A toy robot feels that it has fallen on its face when the floor pushes in a rod that stands out of its chest. This part is the rod's front tip. The rod is acetal, 2.8 mm in diameter, with its end 22.5 mm ahead of the chest's front, and it slides back 2.8 mm. The tip goes on last, by a child's hand and without glue, after the chest cover has been pushed on past the rod. It meets hard floors at any angle, with about 0.9 N in use and far more in a tumble, and must have no sharp point. It should also offer a place to hook a light household rubber band, which the child can use to make the robot bow. 100,000 a year.

The floor can arrive from any angle, so the tip is a ball, 8.2 mm across, moulded in acetal.

It has to hold by a push of the hand. A 5 mm neck behind the ball makes room for a hole 6 mm deep, which still leaves 3.1 mm of solid plastic in front to take the knocks. The hole is 3.05 mm wide and clears the rod; six narrow ribs at 2.71 mm do the gripping. They crush a little, so the push stays moderate even when rod and hole vary in size.

The rubber band gets a small hook on top, 1.6 mm wide and reaching 7 mm from the axis. It opens forward, along the rod. The mould parts at the ball's equator, exactly where the hook steps, so two halves release ball, hook and hole without a side core.

The part in FreeCAD (millimetres):

```python
"""Sensor ball. The hook takes a light household rubber band for bowing, which is no piece of the robot.
Drawn about the ball's middle: Z forward along the rod, Y up."""

import math
import FreeCAD as App
import Part
from FreeCAD import Vector

DRAFT = 0.6
RIB_GRIP, RIB_ROOM, RIB_ARC = 0.09, 0.25, 12  # a peg crushes six ribs, which take a fifth of a wider hole's round

SENSOR_D = 2.8
CAP_D = 5
BALL_D = 8.2
TIP_GRIP = 6
BALL_HOOK = [(3, -1.6), (7, -1.6, 0.6), (7, 1.4, 0.6), (5.7, 1.4, 0.5), (5.7, 0), (3, 0)]  # (up, forward)

ORIGIN, FORWARD = Vector(0, 0, 0), Vector(0, 0, 1)


def prism(corners, x0, x1):
    """The outline through corners (up, forward), or (up, forward, radius) where they are rounded, extruded from x0 to x1."""
    points = [Vector(x0, *corner[:2]) for corner in corners]
    solid = Part.Face(Part.makePolygon(points + points[:1])).extrude(Vector(x1 - x0, 0, 0))
    for up, forward, radius in [corner for corner in corners if len(corner) == 3]:
        middle = Vector((x0 + x1) / 2, up, forward)
        solid = solid.makeFillet(radius, [e for e in solid.Edges if (e.CenterOfMass - middle).Length < 1e-4])
    return solid


def bore(d, z0, z1, lead=0.3):
    """A hole from z0 to z1, with a lead-in at z0."""
    mouth = Part.makeCone(d / 2 + lead, d / 2, lead, Vector(0, 0, z0))
    hole = Part.makeCylinder(d / 2, z1 - z0 - lead, Vector(0, 0, z0 + lead))
    return mouth.fuse(hole).removeSplitter()


def ribbed_bore(d, z0, z1):
    """The hole for a peg of diameter d: six ribs grip it, and give where the sizes scatter."""
    start = z0 + 0.5
    # the seams of the round faces lie between the ribs
    hole = bore(d + RIB_ROOM, z0, z1, 0.15).rotated(ORIGIN, FORWARD, 30)
    core = Part.makeCylinder((d - RIB_GRIP) / 2, z1 - z0 + 2, Vector(0, 0, z0)).rotated(ORIGIN, FORWARD, 30)
    wedge = Part.makeCylinder(d, z1 + 1 - start, Vector(0, 0, start), FORWARD, RIB_ARC)
    ribs = [wedge.rotated(ORIGIN, FORWARD, 60 * k - RIB_ARC / 2).cut(core) for k in range(6)]
    for rib in ribs:
        hole = hole.cut(rib)
    return hole


back = -BALL_D / 2 - 0.9
rod = Part.makeCone(CAP_D / 2 + back * math.tan(math.radians(DRAFT)), CAP_D / 2, -back, Vector(0, 0, back))
rod = rod.rotated(ORIGIN, FORWARD, 30)
hook = prism(BALL_HOOK, -0.8, 0.8)

ball = Part.makeSphere(BALL_D / 2).fuse(rod).fuse(hook).removeSplitter()
ball = ball.cut(ribbed_bore(SENSOR_D, back, TIP_GRIP + back)).removeSplitter()

result = ball
Part.show(result)
```
